Operators set two wafer carriers on this table, and a slide takes it 470 mm into the machine, where a robot picks them up. Datum is the middle of the slider's top face; y runs into the machine. Sizes in mm.

- Slider: 90 × 130, with M6 threads at 50 × 100, 15 deep. A steel plate of 70 × 120 × 2 goes under the heads of its M6 × 20 cap screws.
- Carriers: together 188 × 408.4 at the foot and 5 kg, centred, with their feet 15 above the datum. They must be located within 2 each way, though set down by hand.
- At x -55, y -224: a sensor with a 48 × 16 foot, two M4 screws 36 apart and a lead that goes down; over it a handle of 16 rod, with feet 130 apart. A cable tie holds the lead under the table at x -135, y -110, where it runs along y.
- With the table in, a shutter falls with its rear face at y -245. With it out, a light curtain stands at y -341 and needs 100 to the table's edge.

Clean air, traces of acid. Make 24 a year.

The table touches the carriers and may meet traces of acid, so it is PVDF, which resists them and is clean. I mill it from 25 mm plate, and the handle can be welded on.

The carriers stand in a pocket of 192 × 412 mm, 10 mm deep, with its floor 15 mm above the slider. This leaves them 2 mm a side and 1.8 mm at each end. The lowest 3 mm of its wall is upright and locates them. Above that it opens at 30°, which gives hands another 4 mm all round.

The plate is 300 × 452 mm and sits 10 mm toward the operator. The front rim is thus 26 mm wide at its top and has room for sensor and handle, with a 12 mm hole for the lead. The lead's tie passes through two 4.5 mm holes beside the pocket, 12 mm apart. The front edge, at y -236, clears the shutter by about 9 mm and stays 105 mm from the light curtain.

Under the carriers a recess takes the steel plate, which spreads the screws' load over 6 mm of plastic. The screw heads end 1 mm below the pocket's floor, so the carriers stand flat.

The part in FreeCAD (millimetres):

```python
"""Table."""

import math

import FreeCAD as App
import Part
from FreeCAD import Vector

Z = Vector(0, 0, 1)
CLEAR = {4: 4.5, 5: 5.5, 6: 6.6, 8: 9, 10: 11}  # ISO 273 medium
NEST = (192, 412)
NEST_WALL = 3
NEST_FLARE = 30
TABLE = (300, 452, 25)
TABLE_OFF = -10
TABLE_FLOOR = 15
TABLE_SCREWS = (50, 100)
TABLE_CLAMP, TABLE_CLAMP_Z = (70, 120, 2), 6
TABLE_HANDLE_AT = (-55, -224)
SENSOR_SCREWS = (-18, 18)
SENSOR_WAY = 12
TIE_HOLE = 4.5
TIE_BRIDGE = 12
TABLE_TIE = (-135, -110)


def grid(w, h, x=0, y=0):
    """The four corners of a rectangle."""
    return [(x + i * w / 2, y + k * h / 2) for i in (-1, 1) for k in (-1, 1)]


def about(size, middle=0):
    return middle - size / 2, middle + size / 2


def outline(w, h, r, z, at=(0, 0)):
    """A rectangle with round corners, at height z."""
    x0, x1 = about(w - 2 * r, at[0])
    y0, y1 = about(h - 2 * r, at[1])
    return Part.Wire([
        Part.makeCircle(r, Vector(x1, y1, z), Z, 0, 90),
        Part.makeLine(Vector(x1, y1 + r, z), Vector(x0, y1 + r, z)),
        Part.makeCircle(r, Vector(x0, y1, z), Z, 90, 180),
        Part.makeLine(Vector(x0 - r, y1, z), Vector(x0 - r, y0, z)),
        Part.makeCircle(r, Vector(x0, y0, z), Z, 180, 270),
        Part.makeLine(Vector(x0, y0 - r, z), Vector(x1, y0 - r, z)),
        Part.makeCircle(r, Vector(x1, y0, z), Z, 270, 360),
        Part.makeLine(Vector(x1 + r, y0, z), Vector(x1 + r, y1, z)),
    ])


def pad(w, h, r, zs, at=(0, 0)):
    """A boss or pocket with round corners, between two heights."""
    return Part.Face(outline(w, h, r, min(zs), at)).extrude(Vector(0, 0, abs(zs[1] - zs[0])))


def drill(places, way, d, depth):
    return [Part.makeCylinder(d / 2, depth, Vector(*at), way) for at in places]


def nest(floor, top, r=5):
    """The pocket that locates two carriers, with a lead-in all round."""
    lead = floor + NEST_WALL
    flare = (top - lead) * math.tan(math.radians(NEST_FLARE))
    lead_in = Part.makeLoft([
        outline(*NEST, r, lead),
        outline(NEST[0] + 2 * flare, NEST[1] + 2 * flare, r + flare, top),
    ], True, True)
    return pad(*NEST, r, (floor, lead)).fuse(lead_in)


def sheet(w, h, t, holes, r, at=(0, 0)):
    """A flat piece that lies on z = 0, with its middle at at."""
    piece = pad(w, h, r, (0, t), at)
    return piece.cut([Part.makeCylinder(d / 2, t + 2, Vector(x, y, -1)) for x, y, d in holes])


sensor = [(*TABLE_HANDLE_AT, SENSOR_WAY)] + [(u, TABLE_TIE[1], TIE_HOLE) for u in about(TIE_BRIDGE, TABLE_TIE[0])]
table = sheet(*TABLE, [(*at, CLEAR[6]) for at in grid(*TABLE_SCREWS)] + sensor, r=6, at=(0, TABLE_OFF))
table = table.cut(drill([(TABLE_HANDLE_AT[0] + u, TABLE_HANDLE_AT[1], TABLE[2]) for u in SENSOR_SCREWS], -Z, 4, 12))
table = table.cut(nest(TABLE_FLOOR, TABLE[2]))
table = table.cut(pad(TABLE_CLAMP[0] + 2, TABLE_CLAMP[1] + 2, 6, (TABLE_CLAMP_Z, TABLE_FLOOR)))

result = table.removeSplitter()
Part.show(result)
```
